When a robot carriage is far along its track, the upper run of its nylon energy chain comes down onto two parallel bars and slides along them; we need 120 bars a year. Heights are from the floor and distances from the track's centre line: the bar stands on two steel stands whose tops are at 271 mm, each with an M8 thread 100 mm out and 300 mm apart along the track, while the carriage's underside passes at 340 mm and the chain's side plates run between 75 and 90 mm out. The chain should be held as high as possible, has a pitch of 118 mm, arrives from either end, and puts up to 85 N on each bar.

The chain slides here dry, so the bar is acetal, which has low friction against the chain's nylon. It is 64 mm high and so ends at 335 mm, 5 below the passing carriage.

Its 40 mm width reaches from 72 to 112 mm out. The side plates run on the inner part, and the screws stand beside them at 100.

At 700 mm long it has a flat of 580, nearly five chain pitches. At each end a ramp drops 16 mm over 60, so that a link cannot catch on an edge.

Plastic creeps under a tight screw. The 12 mm holes therefore take steel sleeves 45 mm long, which carry the clamping force. The 13 mm screw heads alone would overlap these holes by only 0.5 mm all round, and a bar that slipped past them could rise into the carriage. An M8 washer of 16 x 1.6 mm under each head therefore holds the bar down, with 2 mm of overlap all round. The counterbores are 17 mm wide to take it; they end 1.5 mm beside the side plates, and the heads sink 9.4 mm below the sliding face. The bar is sawn and drilled, then counterbores and ramps are milled.

The part in build123d (millimetres):

```python
"""Glide bar. Two of these stand past the chain's fixed end, as high as the carriage allows, and carry the middle of the upper run when it is long.
x runs along the track from the bar's middle, y out from the track's centre line, and z up from the tops of the stands, 271 above the floor."""

from typing import NamedTuple
from build123d import *

SHORT, LONG = 3000, 3600
TROUGH_SCREW_Y = 100
TROUGH_XS = {SHORT: (70, 320, 1620, 2310, 2450, 2930), LONG: (70, 550, 690, 1170, 2400, 3280, 3530)}
STAND_XS = [SHORT + x for x in TROUGH_XS[SHORT][4:]]
STAND_REACH = 90
GLIDE_L = 700
GLIDE_W = 40
GLIDE_Y = 92
GLIDE_RAMP = (60, 16)
CHAIN_H = 64
CLEARANCES = {4: (4.5, 8), 5: (5.5, 10), 6: (6.6, 11), 8: (9, 15), 10: (11, 18), 12: (13.5, 20), 16: (17.5, 26), 20: (22, 40)}  # hole, counterbore
SIDES = {"+x": (1, 0, 0), "-x": (-1, 0, 0), "+y": (0, 1, 0), "-y": (0, -1, 0), "+z": (0, 0, 1), "-z": (0, 0, -1)}


def facing(side, level, points=((0, 0),)):
    """Places on the face at that level which looks to that side; points are the other two coordinates."""
    k = "xyz".index(side[1])
    return [Location(Plane((*p[:k], level, *p[k:]), x_dir=(0, 1, 0) if k == 0 else (1, 0, 0), z_dir=SIDES[side])) for p in points]


def grid(us, vs):
    return [(u, v) for u in us for v in vs]


GLIDE_X = sum(STAND_XS) / 2
GLIDE_SCREW_X = GLIDE_X - STAND_XS[0] - STAND_REACH


def outline(points, plane=Plane.XY):
    """A closed sketch; a third figure rounds that corner."""
    with BuildSketch(plane) as sketch:
        Polygon(*[p[:2] for p in points], align=None)
        for u, v, radius in (p for p in points if len(p) == 3):
            fillet(sketch.vertices().sort_by_distance((u, v, 0))[0], radius)
    return sketch.sketch


def prism(points, along, start, end, mode=Mode.ADD):
    """Extrudes an outline along x, y or z; its points are the other two coordinates."""
    plane = {"x": Plane.YZ.offset(start), "y": Plane.XZ.offset(-start), "z": Plane.XY.offset(start)}[along]
    extrude(outline(points, plane), end - start, dir=SIDES["+" + along], mode=mode)


def turn(profile, places=(Location(),), mode=Mode.ADD):
    """Revolves a half section (radius, height) about the z of each place."""
    with BuildPart() as turned:
        revolve(outline(profile, Plane.XZ), Axis.Z)
    with Locations(*places):
        add(turned.part, mode=mode)


class Holes(NamedTuple):
    """Like holes; the z of each place points out of the face."""
    places: list
    kind: str
    d: float
    depth: float
    through: bool = True
    head: tuple = (0, 0)  # counterbore: diameter, depth
    pitch: float = 0

    @property
    def pilot(self):
        return {"drill": self.d, "tap": round(self.d - self.pitch + 0.01, 1), "ream": self.d - 0.3}[self.kind]

    @property
    def drilled_to(self):
        return self.depth + (1 if self.through else 3 * self.pitch)


def clear(places, m, thickness, sink=0):
    return Holes(places, "drill", CLEARANCES[m][0], thickness, head=(CLEARANCES[m][1], sink) if sink else (0, 0))


def drill(patterns):
    for h in patterns.values():
        mouth = [(0, 1), (h.head[0] / 2, 1), (h.head[0] / 2, -h.head[1]), (h.d / 2, -h.head[1])] if h.head[0] else [(0, 1), (h.d / 2, 1)]
        if h.through:
            floor = [(h.d / 2, -h.drilled_to), (0, -h.drilled_to)]
        elif h.kind == "tap":
            floor = [(h.d / 2, -h.depth), (h.pilot / 2, -h.depth), (h.pilot / 2, -h.drilled_to), (0, -h.drilled_to - 0.3 * h.pilot)]
        else:
            floor = [(h.d / 2, -h.depth), (0, -h.depth - 0.3 * h.pilot)]
        turn(mouth + floor, h.places, Mode.SUBTRACT)


GLIDE_SLEEVE = (8.4, 12, 45)  # takes the screw's force off the plastic
GLIDE_COUNTERBORE = 17  # takes a washer of 16 under each head, which holds the plastic down
GLIDE_HOLES = {"screws": clear(facing("+z", CHAIN_H, grid((-GLIDE_SCREW_X, GLIDE_SCREW_X), [TROUGH_SCREW_Y])), 8, CHAIN_H)._replace(d=GLIDE_SLEEVE[1], head=(GLIDE_COUNTERBORE, CHAIN_H - GLIDE_SLEEVE[2]))}
GLIDE_END = [(GLIDE_L / 2, 0), (GLIDE_L / 2, CHAIN_H - GLIDE_RAMP[1]), (GLIDE_L / 2 - GLIDE_RAMP[0], CHAIN_H)]

with BuildPart() as bar:
    prism(GLIDE_END + [(-x, z) for x, z in GLIDE_END[::-1]], "y", GLIDE_Y - GLIDE_W / 2, GLIDE_Y + GLIDE_W / 2)
    drill(GLIDE_HOLES)

result = bar.part
```
